A tracked robot's body hangs on one cross shaft, which carries a track unit at each end. Under each side rail a lug holds that shaft. The datum is the shaft's axis, and sideways the machine's middle.

- The rail is a 20 mm square steel tube, from 80 to 100 mm off the middle. Its underside is 35 mm above the axis.
- The shaft is 16 mm thick and is pushed through from the side.
- A spacer of 22 mm outside diameter presses on the lug's outer face, 88 mm off the middle. A tube between the two lugs is cut to suit and takes the same clamping force.
- Loads on one lug: 800 N upward from the shaft, and 600 N sideways when the machine is shoved across the floor.
- Nothing may hang more than 25 mm below the axis.
- 80 a year.

The sideways shove decides this piece. With 600 N on a 35 mm lever, the root sees 21 N m. A plate 8 mm thick and 56 mm wide at the rail has a section modulus of 597 mm³, which gives 35 MPa, low enough for a welded root in S235. Eight millimetres also fill the space from the rail's inner edge at 80 mm to the spacer at 88 mm.

The upward 800 N is small: 800 / (16 x 8) is 6 MPa in the hole.

The outline tapers from 56 mm at the rail to 28 mm at the bottom, where the load needs little width. It ends 17 mm below the axis, with 12 mm corner radii. The hole is 16.4 mm, so that the shaft still passes two lugs after welding. Everything is one laser cut, with no machining, and the lug is coated together with the frame.

CAD program (build123d, mm):

```python
"""Pivot lug, drawn flat: x runs back from the rails' front end, y up from the floor, z through the plate.
The shaft's axis stands at PIVOT, not at the origin."""

from functools import cache
from build123d import *

PLATE_R = 12
PIVOT = (457, 128)
PIVOT_HOLE = 16.4
LUG_T = 8
PIVOT_LUG = (28, 14, 17)  # half its root, half its tip, from the hole's centre down to the lower edge
TUBE = 20
RAIL_Z = 173
RAIL_LOW = RAIL_Z - TUBE / 2


def holes(diameter, points):
    with Locations(*points):
        Circle(diameter / 2, mode=Mode.SUBTRACT)


def outline(corners, radius=0, plane=Plane.XY):
    with BuildSketch(plane) as sketch:
        with BuildLine():
            Polyline(*corners, close=True)
        make_face()
        if radius:
            fillet(sketch.vertices(), radius)
    return sketch.sketch


@cache
def make_pivot_lug():
    (y, z), (root, tip, below) = PIVOT, PIVOT_LUG
    with BuildPart() as lug:
        with BuildSketch() as sketch:
            add(outline([(y - root, RAIL_LOW), (y - tip, z - below), (y + tip, z - below), (y + root, RAIL_LOW)]))
            fillet(sketch.vertices().group_by(Axis.Y)[0], PLATE_R)
            holes(PIVOT_HOLE, [PIVOT])
        extrude(amount=LUG_T)
    return lug.part


result = make_pivot_lug()
```
